Lower chest shell of a 0.8 kg wheeled toy dog, used indoors. Datum: centre of the seam plane; x left, y back, d down.
- Upper shell: closes at d 0; four 4.5 mm bosses at x ±31.6, y -16 and 20 reach 0.8 below it.
- Leg journals: 22 mm, on the axis y 2, d 0, from x ±26 to ±42. They carry up to 60% of the dog. Each has a 26 mm flange at x ±24.7 to ±26.1 and an arm at x ±22 to ±25, with its end centre 17 mm behind the axis and a 3.9 mm end radius; it swings ±15° and must stop just beyond.
- Circuit board: underside at d 23.8, screws at x ±19.5, y 4.5.
- Speaker: 28 mm, facing down, seated at d 32.5.
- Rump: ball of radius 26.5, centred at y 48, d 4, cut flat 24.5 below its centre, with a 9 mm pivot there; sways ±10°. It is hollow, with a 1.5 mm wall, and open ahead of y 30.8 at d 4; the opening's edge leans back 4° on its way down.
- Power button: stem 4.8 x 3.4 through the front at d 20, sliding 2 mm sideways, from x 0 to -2.
- Leg drive: a gearbox at x 6.6 to 16.6, y -29.5 to 25.9, reaches down to d 11.4. Its motor, 20.1 mm across, lies on the axis y -20.75, d 0, from x 10 to -15. Its 3 mm axle, at y 14.5, d 0, turns the cranks that swing the arms, and needs a bearing at x -16. An eccentric on the axle works a link to the rump, at x -12.6 to -10.6.
- 100,000 a year.

Half-round seats, open at the seam, let the journals be laid in from above, so the shell can be one ABS moulding with 1.5 mm walls.

- **Journals:** 22.3 mm seats run in the outer wall and in a rib close to each journal's flange. Stop ribs end 17 x sin 15.4° + 3.9 = 8.4 mm below the seam, 0.4° past the swing.
- **Rump:** a tongue 2.2 mm thick reaches under the ball with a gap of 0.6 mm, or 0.2 at the flat, and has a 9.2 mm hole for the pivot. Two ribs stop the sway.
- **Speaker:** a ring with a ledge seats it over a box that is 45 mm deep from the seam. Five slots of 15 x 2 mm let the sound out. The ring is 28.3 mm wide inside, since 28.0 mm would leave a 28 mm speaker no play.
- **Upper shell:** its bosses drop into sockets that locate the halves. Screws come from below, down tubes, so none shows from above.
- **Button:** its window is 7.4 x 4 mm, which is stem plus travel plus 0.6 mm. It lies across the pull, so a slide forms it. The slide must also form the line, 0.2 mm deep, that runs from the window toward each shoulder, and so reach back to y -23 on both sides.

CAD program (CadQuery, mm):

```python
"""Chest lower. It is built with z = d, down from the seam, and mirrored at the end, so that z runs up in the result."""

import math
import cadquery as cq

WALL = 1.5
THIN = 1.1  # ribs and tubes
RIB_DRAFT = 0.6
CORNER_R = 0.8
PLAY = 0.2  # between pieces that move on each other
SCREW_HOLE, PILOT = 2.6, 1.8  # for 2.3 thread-forming screws
BOSS_D, WELL_D, WELL_FLOOR, SPIGOT = 4.5, 5.0, 2.2, 0.8
SPIGOT_PLAY = 0.15
SHOULDER, HIP = (2, 109), (91, 105)
WAIST_Y = 48
FRONT_SWING = 15
REAR_SWING = 20
CHEST_DOWN = ((0, 32, -38, 38, 0, 2.7, 3.4), (10, 31.5, -37.6, 37.6, 0, 2.7, 3.4), (20, 30.3, -36.6, 36.5, 0, 2.8, 3.1), (28, 27.5, -33, 33.5, 0, 2.8, 2.7),
              (34, 23, -25, 28, 1, 2.6, 2.4), (37.5, 16, -17, 20, 1, 2.3, 2.2), (38.5, 6, -5, 7, 1, 2, 2))
SHOULDER_BOSS_R = 29
SHOULDER_BOSS_X = 38.5
BALL_R = 26.5
BALL_GAP = 0.6
BALL_FLAT = 24.5
TONGUE_R = 13
TONGUE_WALL = 2.2
BREASTPLATE, PLATE_DOWN = (-18, 18, -41, -20, 5), 24
SOUND_BOX, SOUND_BOX_DOWN = (-12, 12, -15, 15, 4), 45
TAB_Z = 89
TAB_FRONT = -43
SEAM_W, SEAM_DEPTH, SEAM_END = 0.6, 0.2, -23  # the line across the chest
BOX_HALF = 11.4
BOX_BASE = 6.6
BOX_TOP = 16.6
AXLE_D = 3
MOTOR_D = 20.1
CRANK_OFFSET = 12.5
CRANK_OUT = 21.7
REAR_CRANK_R = round(CRANK_OFFSET * math.sin(math.radians(REAR_SWING)), 2)
CHANNEL_R, CHANNEL_END, STOP_MARGIN = 3.9, CRANK_OFFSET + REAR_CRANK_R + PLAY, 0.4  # a leg's stops lie so many degrees beyond its swing
JOURNAL_D = 22
JOURNAL_FLANGE = 26.1
JOURNAL_END = 42.5
AXLE_RIB_X = -16.05
LINK_X = -12.6
PIVOT_D = 9
WAIST_STOP = (9.3, 10.8, 17.5, 29.3, 12.5)
CHEST_SCREWS = [(x, SHOULDER[0] + y) for x in (-31.6, 31.6) for y in (-18, 18)]
BOARD_Z = 85.2
BOARD_SCREWS = [(-19.5, 4.5), (19.5, 4.5)]
BOARD_POST = (6.5, -23)
MOTOR_POST = (-6, -20.75)
SWITCH_TRAVEL = 2
SPEAKER_D = 28
SPEAKER_PLAY = 0.3  # across, in its ring
SPEAKER_Z = 76.5


def polar(radius, angle, centre=(0, 0)):
    return centre[0] + radius * math.cos(math.radians(angle)), centre[1] + radius * math.sin(math.radians(angle))


def slope(angle):
    return math.tan(math.radians(angle))


def together(*parts):
    """Several bodies on one stack, to be cut or joined in one go."""
    return cq.Workplane().newObject([shape for part in parts for shape in part.vals()])


def pad(oblong, top, edge, inset=0.0, base=0.0, draft=3):
    """A rectangle with round corners extruded with draft from base to top, its top edge rounded; inset gives the room inside a wall."""
    x0, x1, y0, y1, r = oblong
    return (
        cq.Workplane(origin=((x0 + x1) / 2, (y0 + y1) / 2, base))
        .sketch()
        .rect(x1 - x0 - 2 * inset, y1 - y0 - 2 * inset)
        .vertices()
        .fillet(r - inset)
        .finalize()
        .extrude(top - inset - base, taper=draft)
        .faces(">Z")
        .edges()
        .fillet(edge - inset)
    )


def post(at, d, tip, root, draft=RIB_DRAFT):
    """A round boss, or the pin that forms a hole, along z: d across at its tip and growing to its root."""
    plane = cq.Plane(origin=(*at, tip), xDir=(0.8, 0.6, 0), normal=(0, 0, 1 if root > tip else -1))
    length = abs(root - tip)
    if draft:
        solid = cq.Solid.makeCone(d / 2, d / 2 + length * slope(draft), length)
    else:
        solid = cq.Solid.makeCylinder(d / 2, length)
    return cq.Workplane(obj=solid.moved(cq.Location(plane)))


def hole(at, d, z0, z1):
    return post(at, d, z0, z1, 0)


def brick(x0, x1, y0, y1, z0, z1):
    return cq.Workplane(origin=(x0, y0, z0)).box(x1 - x0, y1 - y0, z1 - z0, centered=False)


def rib(x0, x1, y0, y1, tip, root, draft=RIB_DRAFT):
    """A rib, or the blade that forms a pocket, along z: the rectangle is its tip, and it grows to its root."""
    w, h, length = abs(x1 - x0), abs(y1 - y0), abs(root - tip)
    g = length * slope(draft)
    middle = ((x0 + x1) / 2, (y0 + y1) / 2, (tip + root) / 2)
    plane = cq.Plane(origin=middle, xDir=(1, 0, 0), normal=(0, 1 if root > tip else -1, 0))
    return cq.Workplane(plane).wedge(w + 2 * g, length, h + 2 * g, g, g, g + w, g + h)


def faired(rows, count):
    """Rows at even steps, on curves that pass through the given ones and never overshoot them."""
    steps = [math.hypot(b[0] - a[0], max(abs(v - u) for u, v in zip(a[1:4], b[1:4]))) for a, b in zip(rows, rows[1:])]
    rates = [[(v - u) / h for u, v in zip(a, b)] for a, b, h in zip(rows, rows[1:], steps)]
    slopes = [rates[0], *([2 * p * q / (p + q) if p * q > 0 else 0 for p, q in zip(a, b)] for a, b in zip(rates, rates[1:])), rates[-1]]
    out = []
    for i in range(count):
        s, k = i * sum(steps) / (count - 1), 0
        while k < len(steps) - 1 and s > steps[k]:
            s, k = s - steps[k], k + 1
        t, h = s / steps[k], steps[k]
        out.append([(1 + 2 * t) * (1 - t) ** 2 * a + t * (1 - t) ** 2 * h * p + t * t * (3 - 2 * t) * b + t * t * (t - 1) * h * q for a, b, p, q in zip(rows[k], rows[k + 1], slopes[k], slopes[k + 1])])
    return out


def on_row(row, angle):
    """The point of a dome's section in that direction from its middle."""
    z, half, y0, y1, mid, n0, n1 = row
    c, s = polar(1, angle)
    depth, n = (y1 - mid, n1) if s > 0 else (mid - y0, n0)
    full = (abs(c) ** n + abs(s) ** n) ** (-1 / n)
    return cq.Vector(half * c * full, mid + depth * s * full, z)


def dome(rows, inset=0.0, count=16, around=28):
    """A smooth solid lofted up z through rows (z, half width, y0, y1, y of the widest line, fullness at y0 and at y1: 2 is an ellipse); inset gives the room inside a wall."""
    grid = [[on_row(row, 90 + 360 * k / around) for k in range(around)] for row in faired(rows, count)]
    wires = []
    for i, ring in enumerate(grid):
        below, above = grid[max(i - 1, 0)], grid[min(i + 1, count - 1)]
        points = [p - (ring[(k + 1) % around] - ring[k - 1]).cross(above[k] - below[k]).normalized() * inset for k, p in enumerate(ring)]
        if i in (0, count - 1):
            points = [cq.Vector(p.x, p.y, ring[0].z - (inset if i else 0)) for p in points]
        wires.append(cq.Wire.assembleEdges([cq.Edge.makeSpline(points, periodic=True, parameters=list(range(around + 1)))]))
    return cq.Workplane(obj=cq.Solid.makeLoft(wires))


def tube(at):
    """What takes a screw's head down to the seam."""
    return post(at, WELL_D + 2 * THIN, 0, 50)


def screw_way(at):
    """The well, the hole under it and the socket that locates the other half's boss."""
    return together(post(at, WELL_D, WELL_FLOOR, 55), hole(at, SCREW_HOLE, -1, WELL_FLOOR + 1), hole(at, BOSS_D + SPIGOT_PLAY, -1, SPIGOT))


def boss(at, tip):
    return post(at, BOSS_D, tip, tip + 60)


def pilot(at, tip, depth):
    """PILOT across where the thread bites."""
    return post(at, PILOT - 2 * (depth - 3) * slope(RIB_DRAFT), tip + depth, tip - 1)


def along_x(y, z, d, x0, x1):
    plane = cq.Plane(origin=(min(x0, x1), y, z), xDir=(0, 0, -1), normal=(1, 0, 0))
    return cq.Workplane(plane).circle(d / 2).extrude(abs(x1 - x0))


def notch(x0, x1, y0, y1, depth, draft=RIB_DRAFT):
    """A cut into a half shell from its seam."""
    return rib(x0, x1, y0, y1, depth, -3, draft)


def barrel(radius, reach, edge, t):
    """The half above z = 0 of a boss that runs across the body, its end faces leaning in for draft."""
    r, x = radius - t, reach - t
    drum = along_x(0, 0, 2 * r, -x, x)
    if t < WALL:
        drum = drum.edges("%CIRCLE").fillet(edge - t)
    half = drum.intersect(rib(-x + 0.6, x - 0.6, -r - 2, r + 2, r + 1, 0, 1))
    if t >= WALL:  # the room inside has its corners rounded, all but those in the seam
        half = half.edges().filter(lambda e: e.Center().z > 0.1).fillet(edge - t)
    return half


def waist_ball(radius, flat):
    """The half of the waist's ball above z = 0; its middle lies at rise."""
    rise = SHOULDER[1] - HIP[1]
    top = math.degrees(math.asin(flat / radius))
    return (
        cq.Workplane("YZ", origin=(0, WAIST_Y, 0))
        .moveTo(0, 0)
        .lineTo(-radius, 0)
        .lineTo(-radius, rise)
        .threePointArc(polar(radius, 180 - top / 2, (0, rise)), polar(radius, 180 - top, (0, rise)))
        .lineTo(0, flat + rise)
        .close()
        .revolve(360, (0, 0, 0), (0, 1, 0))
    )


def chest_skin(t=0.0):
    """Half of the chest, from its seam outward, with the tongue that reaches over the waist."""
    parts = [
        barrel(SHOULDER_BOSS_R, SHOULDER_BOSS_X, 3, t).translate((0, SHOULDER[0], 0)),
        pad(BREASTPLATE, PLATE_DOWN, 2.5, t, draft=3),
        pad(SOUND_BOX, SOUND_BOX_DOWN, max(1.5, t + CORNER_R), t, base=30, draft=6),
    ]
    if t < WALL:
        reach = (
            cq.Workplane(origin=(0, WAIST_Y - 7, 0))
            .slot2D(14 + 2 * (TONGUE_R - t), 2 * (TONGUE_R - t), 90)
            .extrude(40 - t, taper=1)
        )
        parts.append(waist_ball(BALL_R + BALL_GAP + TONGUE_WALL - t, BALL_FLAT + PLAY + TONGUE_WALL - t).intersect(reach))
    return dome(CHEST_DOWN, t).union(together(*parts))


SHOULDER_CRANK = (SHOULDER[0] + CRANK_OFFSET, SHOULDER[1])


def journal_ribs(y, swing):
    """Bearings for both journals, and the stops that take the load off the cranks when the dog is pressed down."""
    stop = CHANNEL_END * math.sin(math.radians(swing + STOP_MARGIN)) + CHANNEL_R
    return [*(rib(s * (JOURNAL_FLANGE + 0.45), s * (JOURNAL_FLANGE + 0.45 + THIN), y - 13, y + 13, 0, 45) for s in (-1, 1)),
            *(rib(s * (CRANK_OUT + 0.5), s * (CRANK_OUT + 2.4), y + 11, y + 20, stop, 45) for s in (-1, 1))]


def journal_bore(y):
    return [along_x(y, 0, JOURNAL_D + 0.3, s * JOURNAL_FLANGE, s * JOURNAL_END) for s in (-1, 1)]


def gearbox_cradle(crank_y, behind=3):
    """Ribs that hold a gearbox lying on the seam, its motor ahead, and that bear the free end of its axle."""
    return [rib(BOX_BASE - 2.2, BOX_TOP + 2.2, crank_y + behind, crank_y + behind + THIN, BOX_HALF - 4, 50).cut(notch(BOX_BASE - 0.05, BOX_TOP + 0.05, crank_y, crank_y + 12, BOX_HALF + 0.05)),
            rib(AXLE_RIB_X - WALL / 2, AXLE_RIB_X + WALL / 2, crank_y - 4.5, crank_y + 4.5, 0, 50).cut(along_x(crank_y, 0, AXLE_D + PLAY, -20, 0))]


def link_guides():
    """Two fins on the axle's rib keep the waist link on its eccentric."""
    return [rib(AXLE_RIB_X, LINK_X - 0.35, SHOULDER_CRANK[0] + s * 3.2, SHOULDER_CRANK[0] + s * 4.5, 0, 50) for s in (-1, 1)]


def pivot_hole():
    return hole((0, WAIST_Y), PIVOT_D + PLAY, 0, 40)


def tab_window():
    """In the lower chest, measured from its seam."""
    z, half = SHOULDER[1] - TAB_Z, 2.7 + SWITCH_TRAVEL / 2
    return brick(-half - SWITCH_TRAVEL / 2, half - SWITCH_TRAVEL / 2, TAB_FRONT - 30, BREASTPLATE[2] + 3.3, z - 2, z + 2)


def chest_seam():
    """The line that runs from the button toward each shoulder."""
    z = SHOULDER[1] - TAB_Z
    band = brick(-40, 40, -50, SEAM_END, z - SEAM_W / 2, z + SEAM_W / 2)
    return band.cut(chest_skin(SEAM_DEPTH))


def chest_lower_half():
    board, speaker = SHOULDER[1] - BOARD_Z, SHOULDER[1] - SPEAKER_Z
    ring = (
        post((0, 0), SPEAKER_D + SPEAKER_PLAY + 2 * THIN, speaker - 2, 50)
        .cut(hole((0, 0), SPEAKER_D + SPEAKER_PLAY, 0, speaker))
        .cut(post((0, 0), SPEAKER_D - 3.5, 52, speaker - 1))
    )
    x0, x1, y0, y1, tip = WAIST_STOP
    stops = [rib(s * x0, s * x1, y0, y1, tip, 50) for s in (-1, 1)]  # meet the ball's mouth just beyond the waist's swing
    features = together(
        *journal_ribs(SHOULDER[0], FRONT_SWING),
        *gearbox_cradle(SHOULDER_CRANK[0]),
        *link_guides(),
        *map(tube, CHEST_SCREWS),
        ring,
        post(MOTOR_POST, 3.6, MOTOR_D / 2 + 0.05, 50),
        post(BOARD_POST, 2.6, board, 50),
        *(boss(at, board) for at in BOARD_SCREWS),
        *stops,
    )
    openings = together(
        *journal_bore(SHOULDER[0]),
        pivot_hole(),
        tab_window(),
        *map(screw_way, CHEST_SCREWS),
        *(pilot(at, board, 7.5) for at in BOARD_SCREWS),
    )
    # the speaker's grille
    grille = cq.Workplane(origin=(0, 0, SOUND_BOX_DOWN - 2)).rarray(1, 4, 1, 5).slot2D(15, 2).extrude(3)
    return (
        chest_skin()
        .cut(chest_skin(WALL).cut(features))
        .cut(waist_ball(BALL_R + BALL_GAP, BALL_FLAT + PLAY).cut(together(*stops)))
        .cut(chest_seam())
        .cut(openings)
        .cut(grille)
    )


result = chest_lower_half().mirror("XY")
```
